Two hundred times a year we need the front member of the deck frame that carries the atomizer. It joins two side rails, 30 mm square hollow steel with 1.5 mm walls, whose centrelines are 340 mm apart; their front ends can still be cut to suit. The frame lies flat on the hood, and its front edge is 160 mm ahead of the robot's centre. The atomizer's underside is 40 mm above the hood and overhangs this member. Its weight goes into other rails, but a trolley may push here with 300 N. The finished frame is dipped before coating, and drains through the side rails.

The 300 N push at mid-span gives at most 300 x 340 / 4 = 25.5 N m. Square tube of 30 x 1.5 mm has a section modulus of about 1,460 mm³, so the stress is near 17 MPa, far below what S235 bears. I therefore keep the side rails' own section: one stock size, flush faces, and 10 mm left under the atomizer.

Both ends are sawn at 45 degrees, 370 mm long outside and 310 mm inside. A square butt joint would close this tube off from its neighbours. The mitres leave the bores connected, so the dip runs out through the side rails and this piece needs no hole. They also leave no open tube end at the front corners.

The model, in OpenSCAD:

```openscad
// Front rail. The origin is the middle of the tube, 145 mm ahead of the robot's centre and 15 mm above the hood; the front is toward -y.

$fn = 96;

SIDE = 185;
RAIL = 30;
TUBE_WALL = 1.5;
TUBE_R = 3;
RAIL_X = SIDE - RAIL / 2;
eps = 1;

module rounded_rectangle(w, h, r) {
    offset(r = r)
        square([w - 2 * r, h - 2 * r], center = true);
}

module tube_section(w, h) {
    difference() {
        rounded_rectangle(w, h, TUBE_R);
        rounded_rectangle(w - 2 * TUBE_WALL, h - 2 * TUBE_WALL, TUBE_R - TUBE_WALL);
    }
}

// Plan of the rail between its 45 degree mitres, longest at the front
module mitred_plan() {
    y = RAIL / 2 + eps;
    polygon([
        [-RAIL_X - y, -y],
        [RAIL_X + y, -y],
        [RAIL_X - y, y],
        [-RAIL_X + y, y]
    ]);
}

intersection() {
    rotate([90, 0, 90])
        linear_extrude(height = 2 * (SIDE + 2 * eps), center = true)
            tube_section(RAIL, RAIL);
    linear_extrude(height = RAIL + 2 * eps, center = true)
        mitred_plan();
}
```
